- Closes the end of a hydraulic cylinder and joins it to its pin eye; it also stops the piston.
- Datum: the eye's pin axis, measured along the cylinder.
- Eye: a flat, 64 x 118 mm, at 53 mm, with a central socket 20 mm across and 6 mm deep.
- Barrel: begins at 75 mm, 95 mm bore, 115 mm outside, with its end bevelled outward from 97 mm.
- Piston: must stop at 104 mm. Its end face has a 36 mm hole in the middle.
- Oil port: 16 mm, through the barrel's wall at 100 mm. It has to stay open when the piston is home.
- Loads: 350 bar, which pushes it off the barrel with 248 kN; the piston strikes with up to 149 kN.
- All joints are permanent. 300 a year.

Every face of this part is round and on one axis, so it is turned from S355 bar, which welds to barrel and eye.

The barrel joint carries 248 kN. The base has a bevel from 115 down to 97 mm that forms a V with the barrel's. Filled, it has an area of π/4 × (115² - 97²) = 3,000 mm², so 83 MPa. A spigot of 94.8 mm reaches 5 mm into the bore; it centres the barrel and backs the root of the weld.

Beyond it a stop 64 mm across runs on to 104 mm. Because it is narrower than the bore, an open ring remains round it, and 12 mm of the port's 16 stay uncovered when the piston is home. The piston bears on the face between 62 and 36 mm: 149,000 / 2,000 = 75 MPa.

At the other end a 19.8 mm spigot finds the eye's socket, and an 8 mm chamfer makes room for that weld.

The part in build123d (millimetres):

```python
"""Cylinder base."""

from build123d import *

LEAD_IN = 1
BORE = 95
BARREL_D = 115
CYL_EYE_FLAT = 53
EYE_SPIGOT_D = 20
EYE_SPIGOT_L = 5
SPIGOT_PLAY = 0.2
BARREL_FROM = 75
CAP_SPIGOT_L, STOP_D = 5, 64
SEAM_ROOT_D, SEAM_W = 97, 6
PISTON_HOME = 104


def section(outside, inside=None):
    """Half section of a turned piece from (diameter, z) lists, both rising."""
    inside = inside or [(0, outside[0][1]), (0, outside[-1][1])]
    return Face(Wire.make_polygon([(d / 2, 0, z) for d, z in outside + inside[::-1]]))


def chamfered(d, z0, z1, c0=LEAD_IN, c1=LEAD_IN):
    """A diameter from z0 to z1 with its chamfers; negative ones widen a bore."""
    return [(d - 2 * c0, z0), (d, z0 + abs(c0))][not c0:] + [(d, z1 - abs(c1)), (d - 2 * c1, z1)][: 1 + bool(c1)]


BASE_FROM = CYL_EYE_FLAT - EYE_SPIGOT_L
BASE_OUTSIDE = (chamfered(EYE_SPIGOT_D - SPIGOT_PLAY, BASE_FROM, CYL_EYE_FLAT, LEAD_IN, 0) + chamfered(BARREL_D, CYL_EYE_FLAT, BARREL_FROM - SEAM_W, 8, 0) + [(SEAM_ROOT_D, BARREL_FROM)]
                + chamfered(BORE - SPIGOT_PLAY, BARREL_FROM, BARREL_FROM + CAP_SPIGOT_L, 0) + chamfered(STOP_D, BARREL_FROM + CAP_SPIGOT_L, PISTON_HOME, 0))

with BuildPart() as base:
    revolve(section(BASE_OUTSIDE), Axis.Z)

result = base.part
```
